One short shaft has to serve two wrist drives of a robot, so make it fit both. It takes a belt pulley outside and drives either a bevel gear or a wave generator inside.

Measured outward from the shaft's inner end: the gear's hub, with a 6 mm D bore (5.5 over the flat), covers 0 to 6.7 mm, and a 0.3 mm shim behind it sets its mesh; the wave generator's hub has the same bore and covers 0 to 6.5. A ball bearing 17 × 26 × 5 lies at 7.5 to 12.5, another of 15 × 28 × 7 at 14.5 to 21.5. The pulley's 8 mm D bore (7 over the flat) starts at 24, and the shaft may reach 30. Pulley and gear must each be held axially from their own end.

The worst drive brings 2.9 N m at peak, in both directions; the faster one runs at 5,500 rpm. There is grease inside and a dry belt outside. We need 2,000 a year.

Everything sits within 30 mm, so the shaft is a row of steps turned from bar. A 19 mm collar, 2 mm wide, stands between the bearings; each is pressed on from its own end against it, with 0.01 mm of interference.

The 6 mm nose sets the material. Its flat is 0.5 mm deep and 3.3 mm wide, and only half of it bears at a time. A torque of 2.9 N m at a lever of 1.1 mm gives 2.6 kN on 1.66 × 6.7 mm, about 235 MPa on average and more at the edge, reversing. Heat-treated 42CrMo4 stands that; plain mild steel would soon be dented. Torsion in the nose round its M3 thread, taken on the 5.5 mm that the flat leaves, is about 100 MPa, which this steel stands too.

The pulley end is 8 mm with a flat 1 mm deep. Both flats are milled, and both ends are tapped M3, 8 mm deep, for the screws that hold pulley and gear. No keyways weaken the small diameters.

The model, in FreeCAD:

```python
"""Input shaft, along z. Its inner end lies at z = 54, and z grows outward, toward the pulley."""

import FreeCAD as App
import Part
from FreeCAD import Vector

LEAD_IN = 0.5
PITCH = {3: 0.5}
WAYS = {"+Z": Vector(0, 0, 1), "-Z": Vector(0, 0, -1)}

MOTOR_SHAFT, MOTOR_SHAFT_L = 8, 9  # the 150 W motor of either wrist drive; the pulley end copies its shaft's diameter and reach
CHEEK_OUT = 75
INNER_BEARING = (17, 26, 5)
INNER_BEARING_Y = 61.5
OUTER_BEARING = (15, 28, 7)
OUTER_BEARING_Y = 68.5
PULLEY_Y, NOSE_D, NOSE_Y, NOSE_L = 78, 6, 54, 7
FLAT_DEPTH = {6: 0.5, 8: 1}  # of the driving flat on a shaft of each diameter
SHAFT_END = CHEEK_OUT + MOTOR_SHAFT_L
INPUT_SHAFT = [
    (0, NOSE_Y),
    (NOSE_D - 0.01, NOSE_Y, 0.3),
    (NOSE_D - 0.01, NOSE_Y + NOSE_L),
    (INNER_BEARING[0] + 0.01, NOSE_Y + NOSE_L, LEAD_IN),
    (INNER_BEARING[0] + 0.01, INNER_BEARING_Y + INNER_BEARING[2]),
    (19, INNER_BEARING_Y + INNER_BEARING[2]),
    (19, OUTER_BEARING_Y),
    (OUTER_BEARING[0] + 0.01, OUTER_BEARING_Y),
    (OUTER_BEARING[0] + 0.01, PULLEY_Y - 0.5, LEAD_IN),
    (MOTOR_SHAFT, PULLEY_Y - 0.5),
    (MOTOR_SHAFT, SHAFT_END, 0.3),
    (0, SHAFT_END),
]


def chamfered(profile):
    """(radius, height) points of a turned profile."""
    plain, out = [Vector(p[0] / 2, 0, p[1]) for p in profile], []
    for k, p in enumerate(profile):
        near = (plain[k - 1], plain[(k + 1) % len(plain)])
        out += [plain[k] + (q - plain[k]).normalize() * p[2] for q in near] if len(p) > 2 else [plain[k]]
    return out


def turn(profile):
    points = chamfered(profile)
    outline = Part.makePolygon(points + points[:1])
    return Part.Face(outline).revolve(Vector(0, 0, 0), Vector(0, 0, 1), 360)


def core_drill(d):
    """The drill that goes before a tap."""
    return round(d - PITCH[d] + 0.001, 1)


def core_depth(d, depth):
    """How deep a tapped hole is drilled."""
    return depth + 3 * PITCH[d]


def flat(shaft_d, z, length):
    """The metal beside the driving flat of a shaft end, from z upward."""
    return Part.makeBox(8, 16, length, Vector(shaft_d / 2 - FLAT_DEPTH[shaft_d], -8, z))


def tapped(way, level, d, depth):
    """The thread and its core hole, into the end face that looks along way."""
    start, inward = Vector(0, 0, level), WAYS[way] * -1
    thread = Part.makeCylinder(d / 2, depth, start, inward)
    core = Part.makeCylinder(core_drill(d) / 2, core_depth(d, depth), start, inward)
    return thread.fuse(core)


piece = turn(INPUT_SHAFT)

# pulley flat and screw
piece = piece.cut(flat(MOTOR_SHAFT, PULLEY_Y, SHAFT_END - PULLEY_Y))
piece = piece.cut(tapped("+Z", SHAFT_END, 3, 8))

# gear flat and screw
piece = piece.cut(flat(NOSE_D, NOSE_Y, NOSE_L))
piece = piece.cut(tapped("-Z", NOSE_Y, 3, 8))

result = piece.removeSplitter()
Part.show(result)
```
